- Function: the moving part of a vertical axis, joining guide, drive, tool spindle and wire feeder; about 5 kg in all, drive force up to 537 N.
- Datum: x = 0 on the tool's axis, y up from the middle of the machine's cross beam with this part at the top of its travel, z forward from the guide blocks' faces.
- Behind: four blocks, 27 x 34.7 mm, at x = ±52, y = 29 and 84, each with M3 threads on 20 x 15 mm, 3.5 deep. Nut bracket: M4 at x = ±26, y = 50.
- In front: spindle housing, M5 at x = ±19, y = -92 and -54; feeder, M5 at x = 25, y = 66 and 94. Both are fitted before this part meets the guide. Cable holder: M4 at x = -62 and -26, y = 60.
- Right edge: switch flag, M3 at y = 50 and 63.
- A 61 mm belt pulley turns about x = 0, z = 34, between y = -24 and -4; its belt runs to a 23 mm pulley centred at x = 65.
- 120 a year.

Everything meets on this plate, so flatness and hole positions matter most. I mill it from 6061-T6, flat on both sides, and anodise it.

It is 139 x 202 x 10 mm. The width covers the blocks, which reach x = ±65.5, with 4 mm to spare.

The pulley comes to 3.4 mm from the guide plane, inside the plate's thickness. A 74 x 30 mm window with 7 mm corners lets pulley and belt through, with about 5 mm above and below the pulley.

Screws come from the side that is open at the time. Spindle and feeder are pulled on from behind, with M5 heads sunk 5.5 mm, which leaves 4.5 mm under them. The plate then goes onto the guide, and sixteen M3 and two M4 screws enter from the front. The M3 heads are sunk 3 mm, so a 10 mm screw ends 3 mm deep in its 3.5 mm thread. That is one diameter in steel, and more than the 2.4 mm of a standard M3 nut, so the thread holds; thread locker keeps the screws from working loose.

The flag's two M3 threads lie in the edge, at mid-thickness.

CAD program (build123d, mm):

```python
"""Z slide."""

from functools import cache
from build123d import *

BEAM_Z = 1228
RAIL_X = 52
RAIL12 = dict(wide=12, high=8, pitch=25, screw=3, sink=4.5, top=13, gap=3, block=(27, 34.7), holes=(20, 15), deep=3.5)
Z_BLOCK_Y = (29, 84)
Z_NUT_Y = (40, 60)
SLIDE, SLIDE_Y = (139, 10), (-100, 102)
SLEEVE_X = -44
SLEEVE_Y = 60
Z_FLAG_Y = (46, 67)
FEEDER_T = 10
FEEDER_FOOT = (66, 94)
WIRE_H = 20
R_Z = 1126
PULLEY_Z, PULLEY_HUB, PULLEY_FACE, PULLEY_RIM = 78, 7.5, 10.3, 1.2
PULLEY_LONG = PULLEY_HUB + PULLEY_FACE + 2 * PULLEY_RIM
PITCH = {3: 0.5, 4: 0.7, 5: 0.8, 6: 1, 8: 1.25, 10: 1.5, 20: 2.5}
CLEAR = {3: 3.4, 4: 4.5, 5: 5.5, 6: 6.6, 8: 9, 10: 11}
SINK = {3: 6, 4: 8, 5: 10, 6: 11, 8: 15}
UP = (0, 0, 1)
DOWN = (0, 0, -1)
RIGHT = (1, 0, 0)
AFT = (0, 1, 0)
BELOW = (Align.CENTER, Align.CENTER, Align.MAX)
ADD, CUT = Mode.ADD, Mode.SUBTRACT


def at(x=0, y=0, z=0, up=UP, along=None):
    """A place whose z points along up, and whose x along along."""
    return Plane((x, y, z), along or (AFT if abs(up[0]) > 0.9 else RIGHT), up).location


def pm(half, middle=0):
    return (middle - half, middle + half)


def grid(xs, ys):
    return [(x, y) for x in xs for y in ys]


def mid(pair):
    return (pair[0] + pair[1]) / 2


def span(pair):
    return pair[1] - pair[0]


def on_z(z, points, up=UP):
    return [at(x, y, z, up) for x, y in points]


def on_x(x, points, up):
    return [at(x, y, z, up) for y, z in points]


def each(frames, places):
    return [frame * place for frame in frames for place in places]


def drill(places, d, deep):
    with Locations(*places):
        Cylinder(d / 2, deep, align=BELOW, mode=CUT)


def tap(places, m, deep):
    """Blind thread, its core drilled three pitches deeper."""
    drill(places, m, deep)
    drill(places, m - PITCH[m], deep + 3 * PITCH[m])


def counterbore(places, m, deep, sink):
    drill(places, CLEAR[m], deep)
    drill(places, SINK[m], sink)


def slab(xs, ys, zs, corner, mode=ADD):
    """A plate or a window with rounded corners."""
    with BuildSketch(Plane.XY.offset(zs[0])) as outline:
        with Locations((mid(xs), mid(ys))):
            RectangleRounded(span(xs), span(ys), corner)
    extrude(outline.sketch, amount=span(zs), mode=mode)


def block_holes(rail, blocks=((0, 0),)):
    return [(x + u, y + v) for x, y in blocks for u, v in grid(pm(rail["holes"][0] / 2), pm(rail["holes"][1] / 2))]


HOLDER_HOLES = grid([0], pm(18))
Z_BLOCKS = grid(pm(RAIL_X), Z_BLOCK_Y)
Z_BRACKET_SCREWS = grid(pm(26), [mid(Z_NUT_Y)])
Z_FLAG_SCREWS = grid(pm(span(Z_FLAG_Y) / 2 - 4, mid(Z_FLAG_Y)), [SLIDE[1] / 2])
FEEDER_SCREWS = grid([WIRE_H + FEEDER_T / 2], FEEDER_FOOT)
SLEEVE_HOLDER = at(SLEEVE_X, SLEEVE_Y, SLIDE[1], along=AFT)
R_SCREWS = grid(pm(19), (10, 48))  # x, and height above the spindle housing's underside


@cache
def make_z_slide():
    belt = R_Z + PULLEY_Z + PULLEY_LONG / 2 - BEAM_Z
    with BuildPart() as slide:
        slab(pm(SLIDE[0] / 2), SLIDE_Y, (0, SLIDE[1]), 4)
        slab((-32, 42), pm(15, belt), (0, SLIDE[1]), 7, CUT)  # room for pulley and belt
        counterbore(on_z(SLIDE[1], block_holes(RAIL12, Z_BLOCKS)), 3, SLIDE[1], 3)
        counterbore(on_z(SLIDE[1], Z_BRACKET_SCREWS), 4, SLIDE[1], 4.5)
        counterbore(on_z(0, [(x, R_Z + z - BEAM_Z) for x, z in R_SCREWS] + FEEDER_SCREWS, DOWN), 5, SLIDE[1], 5.5)
        drill(each([SLEEVE_HOLDER], on_z(0, HOLDER_HOLES)), 4, SLIDE[1])
        tap(on_x(SLIDE[0] / 2, Z_FLAG_SCREWS, RIGHT), 3, 7)
    return slide.part


result = make_z_slide()
```
